Chassis plate of a wheeled serving robot, 85 kg laden, on wet restaurant floors. Origin at its centre, y rearward, mm. 200 a year.
- Shell inside radius 222; a 7 high pressure tape sticks to the plate's edge.
- M6 columns: (±76,−30), (±168,104), (±72,176), (±134,−142), (0,−88.5).
- Rocker blocks, M5: x ±99.5 and ±112.5, y 48 and 68; each pushes up 220 N at y 80, double at sills.
- M4 passing: radius 212 at ±10° and ±63° from front and rear; 4.2 tapping screws passing: (±49,194).
- M4 threads: (±81.5,−60), (±81.5,18), (0,184.5), (14,−208), (±139.1,−155.3).
- Sensor noses Ø12: radius 208 at 0° and ±38°.
- Wheels 165×46 at (±175,0) drop out downward, with axle clamps and plugs: x ±109–147, y ±22.5.
- Castors sweep radius 42 at (±106,126), shifting ±4; radius 52 at (±64,−146.5), shifting 10 rearward.
- Battery 122.4 wide; 25 wide straps at y −10 and 76.
- Hose Ø10 at (−94,−14); tape leads come in from the edge and rise at (214,−2) and (−214,2).

Nearly everything here is a hole in a flat sheet, so I laser-cut it from S235 steel, then drill and tap it in a jig and paint it.

It is 8 mm thick. That gives the 7 mm tape a straight edge to stick to between 0.4 mm chamfers, and M4 threads two diameters of length. The radius is 221.5, just inside the shell.

The wheels get wells of 52 × 170, joined to 69 × 52 hatches under the clamps and plugs. The castors get slots of 88 × 100 and 108 × 120, longer than wide because the castors shift fore and aft.

Between the hatches a waist of about 184 mm remains at the hose hole. Two blocks pushing 220 N each, 94 mm away, bend it to 6 × 41,400 / (184 × 8²) = 21 MPa, or 42 MPa at a sill. The rim outside the wheel wells is only 6 mm wide, and carries little.

The edges are chamfered because hands, straps and leads touch them.

The model, in CadQuery:

```python
"""Base plate."""

import math
import cadquery as cq

SIDES = (-1, 1)
CLEAR = {3: 3.4, 4: 4.5, 5: 5.5, 6: 6.6, 10: 10.5}
PLATE_R, PLATE_T = 221.5, 8
EDGE_BREAK = 0.4  # chamfer on the plate's cut edges, which hands, straps and leads meet
POSTS = [(s * x, y) for x, y in ((76, -30), (168, 104), (72, 176)) for s in SIDES]  # the battery slides out between the rear pair
PILLARS = [(-134, -142), (0, -88.5), (134, -142)]  # the middle one is the battery's front stop
BATTERY, BATTERY_Y = (122.4, 244.4, 140), 42
STRAPS = (-10, 76)
STRAP_W = 25
ANGLE_HOLE = 20
BATTERY_ANGLES = [(s * (BATTERY[0] / 2 + 0.3), y, 90 - 90 * s) for y in (-60, 18) for s in SIDES] + [(0, BATTERY_Y + BATTERY[1] / 2 + 0.3, 90)]
TRACK, WHEEL_D, WHEEL_W = 350, 165, 46
AXLE = (0, WHEEL_D / 2)
WHEEL_WELL, AXLE_HATCH = (WHEEL_W + 6, WHEEL_D + 5), (69, 52)  # the wheel drops out through the plate, which is open under its cap screws and its plug
CASTOR_X, CASTOR_Y = 106, 126
FRONT_X = 64
FRONT_Y = -146.5
CASTOR_WELL, FRONT_WELL, WELL_RUN = 88, 108, 12  # a well is longer than wide, since its castor swings with the arm
BLOCK_SCREWS = [(s * 6.5, y) for y in (48, 68) for s in SIDES]
FOOT_ANGLES = (-63, -10, 10, 63)
FOOT_R = 212
PANEL_FEET = [(s * 49, 194) for s in SIDES]
CLIFF_ANGLES, CLIFF_R, CLIFF_HOLE, CLIFF_EAR = (-38, 0, 38), 208, 12.6, 14
DRAIN_AT = (-94, -14)
DRAIN_D = 10


def around(angle, r):
    return (r * math.sin(math.radians(angle)), -r * math.cos(math.radians(angle)))


def along(x, y, angle, r):
    return (x + r * math.cos(math.radians(angle)), y + r * math.sin(math.radians(angle)))


def shifted(points, by):
    return [(x + by[0], y + by[1]) for x, y in points]


def both_sides(points, x):
    """A pattern at x, and at -x."""
    return [p for s in SIDES for p in shifted(points, (s * x, 0))]


def rounded(size, r, at):
    """Rectangular blocks, as thick as the plate, with corner radius r."""
    return cq.Workplane("XY").pushPoints(at).rect(*size).extrude(PLATE_T).edges("|Z").fillet(r)


CLIFF_SCREWS = [along(*around(a, CLIFF_R), a, -CLIFF_EAR if a < 0 else CLIFF_EAR) for a in CLIFF_ANGLES]
ANGLE_SCREWS = [along(x, y, a, ANGLE_HOLE) for x, y, a in BATTERY_ANGLES]
FEET = [a + half for half in (0, 180) for a in FOOT_ANGLES]

BASE_PLATE_HOLES = {CLEAR[6]: POSTS + PILLARS, CLEAR[5]: both_sides(BLOCK_SCREWS, CASTOR_X),
                    CLEAR[4]: [around(a, FOOT_R) for a in FEET] + PANEL_FEET, 4: ANGLE_SCREWS + CLIFF_SCREWS}

plate = (
    cq.Workplane("XY")
    .circle(PLATE_R)
    .extrude(PLATE_T)
    .cut(rounded(WHEEL_WELL, 10, both_sides([(0, AXLE[0])], TRACK / 2)))
    .cut(rounded(AXLE_HATCH, 8, both_sides([(0, AXLE[0])], (TRACK - AXLE_HATCH[0]) / 2)))
    .cut(rounded((20, 24), 4, [(s * PLATE_R, 0) for s in SIDES]))
)
for x, y, well in ((FRONT_X, FRONT_Y + WELL_RUN / 2, FRONT_WELL), (CASTOR_X, CASTOR_Y, CASTOR_WELL)):
    plate = plate.pushPoints(both_sides([(0, y)], x)).slot2D(well + WELL_RUN, well, 90).cutThruAll()
plate = (
    plate
    .pushPoints([(s * (BATTERY[0] / 2 - 2), y) for s in SIDES for y in STRAPS])
    .slot2D(STRAP_W + 8, 8, 90)
    .cutThruAll()
    .pushPoints([around(a, CLIFF_R) for a in CLIFF_ANGLES])
    .circle(CLIFF_HOLE / 2)
    .cutThruAll()
    .pushPoints([DRAIN_AT])
    .circle((DRAIN_D + 2) / 2)
    .cutThruAll()
    .faces("|Z")
    .edges()
    .chamfer(EDGE_BREAK)
)

for d, points in BASE_PLATE_HOLES.items():
    plate = plate.pushPoints(points).circle(d / 2).cutThruAll()

# the M4 holes, which no screw head covers from below
result = (
    plate.faces("<Z")
    .edges("%CIRCLE")
    .edges(cq.selectors.RadiusNthSelector(0))
    .chamfer(EDGE_BREAK)
)
```
